- Encloses the feet of two rod antennas where they stand out through the leaning side of a robot's cover.
- Datum: the robot's mid-plane for x, the pod's middle for y, the floor for z.
- Cover side: upright at x 207.5 up to z 402, then leaning inward by 25°. The pod is joined to it. Its opening for the antennas spans y ±51, from z 411 up to the top sheet.
- Top sheet: underside at z 472.5; it reaches out over the pod to x 209.1 and y ±54.
- Antennas: 19 mm in diameter at x 189, y -30 and +25. They stand on a bracket whose ear reaches x 201, from y -44 to +39, at z 460 to 463. The pod must not touch them.
- Outdoors, with wash-down; no load from the antennas.
- 200 a year, alike for left and right.

Two antennas need a small box on a sloping wall, closed above by the top sheet. I fold it from one piece of 1.52 mm 5052-H32: an outer wall and two cheeks, with two bends. It is symmetrical about its middle, so one part serves both sides.

The outer wall is 108 mm long and stands 6.6 mm clear of the bracket's ear. The cheeks are cut to the 25° lean, so they meet the cover along their whole edge. Below z 410 they are gone, and the wall runs on as a flat tongue to z 386. That gives 16 mm of contact with the upright part of the cover, where it is easy to weld.

Small reliefs, 2 mm high, at the top corners keep the bends from bulging into the top sheet.

The model, in FreeCAD:

```python
"""Antenna pod. Outer wall and two cheeks that stand on the flank."""

from math import radians, tan

import FreeCAD as App
import Part
from FreeCAD import Vector

SHEET, SHEET_R = 1.52, 1.6
COVER_X = 207.5
SHOULDER_Z = 402
DECK_Z = 474
LEAN = 25
WELD_GAP = 0.1
POD_L = 108
POD_Z = 386
POD_CHEEK_Z = 410
POD_RELIEF = 2
POD_X = COVER_X + WELD_GAP + SHEET


def cover_x(z):
    return COVER_X - (z - SHOULDER_Z) * tan(radians(LEAN))


def seat(z):
    return cover_x(z) + WELD_GAP


top, half, bend = DECK_Z - SHEET - WELD_GAP, POD_L / 2, SHEET + SHEET_R


def block(inset, radius):
    """A block with rounded outer corners. The inset moves the wall and cheeks inwards and the open sides outwards."""
    back, front = seat(DECK_Z) - inset, POD_X - inset
    box = Part.makeBox(front - back, POD_L - 2 * inset, top - POD_Z + 2 * inset,
                       Vector(back, -half + inset, POD_Z - inset))
    corners = [e for e in box.Edges if abs(e.CenterOfMass.x - front) < 0.001 and e.BoundBox.ZLength > 1]
    return box.makeFillet(radius, corners)


pod = block(0, bend).cut(block(SHEET, SHEET_R))

cheek = [(seat(DECK_Z), DECK_Z), (seat(POD_CHEEK_Z), POD_CHEEK_Z), (seat(DECK_Z), POD_CHEEK_Z)]
outline = Part.makePolygon([Vector(x, -POD_L, z) for x, z in cheek + cheek[:1]])
pod = pod.cut(Part.Face(outline).extrude(Vector(0, 2 * POD_L, 0)))

width = 2 * bend + 1
for y in (half, -half):
    pod = pod.cut(Part.makeBox(POD_L, width, POD_L,
                               Vector(POD_X - POD_L / 2, y - width / 2, POD_CHEEK_Z - POD_L)))
    # bend reliefs at the top corners
    pod = pod.cut(Part.makeBox(width, width, POD_RELIEF + 1,
                               Vector(POD_X - width / 2, y - width / 2, top - POD_RELIEF)))

result = pod.removeSplitter()
Part.show(result)
```
